Between two doors of a chilled cabinet stands a post, and this part is its front, which both door gaskets close on. Take the post's centre line and the sealing plane as datum.

The opening is 458 high. Each gasket carries a magnet strip, 10 wide, that lies from 37.5 to 47.5 off the centre line behind 0.6 of soft plastic. These magnets are all that holds the doors shut.

At each edge stands a plastic profile with a slot 0.9 wide. The slot's outer wall is 48.5 from the centre line, and its bottom is 10.5 behind the sealing plane. A foam block fills the post from 0.76 behind that plane and is bonded to this part.

One side sees a kitchen at 32 °C, the other a chamber near 3 °C. It is wiped with wet cloths. Yearly need: 4,000.

The magnets decide the material. Stainless 304 would hardly attract them, so the face is ferritic stainless 430, which also stands wet cleaning.

It is a plain channel of 0.76 mm sheet, laser cut and folded: 97 wide, 458 high, with two legs 10 deep. The thickness enters the 0.9 slots with 0.14 to spare, and the legs stop 0.5 short of the bottom, so the front can sit on the sealing plane. The legs end in plastic and touch no cold metal.

The front has no holes or screw heads, because a gasket would leak over them. The foam block behind is bonded to it and keeps the thin sheet flat.

CAD program (CadQuery, mm):

```python
"""Mullion face."""

import cadquery as cq

SKIN = 0.76
HEIGHT = 875
TOP_H = 38
RIM = HEIGHT - TOP_H
FLOOR = 332
RAIL = 47  # sill and beam
HEAD = RIM - RAIL
OPEN_H = HEAD - FLOOR
MULLION_W = 100
LIP = 1.5
LEG = 10

x = MULLION_W / 2 - LIP

inside = (
    cq.Workplane("XY", origin=(0, SKIN, 0))
    .box(2 * (x - SKIN), LEG, OPEN_H, centered=(True, False, False))
    .edges("|Z and <Y")
    .fillet(SKIN)
)

face = (
    cq.Workplane("XY")
    .box(2 * x, LEG, OPEN_H, centered=(True, False, False))
    .edges("|Z and <Y")
    .fillet(2 * SKIN)
    .cut(inside)
)

result = face
```
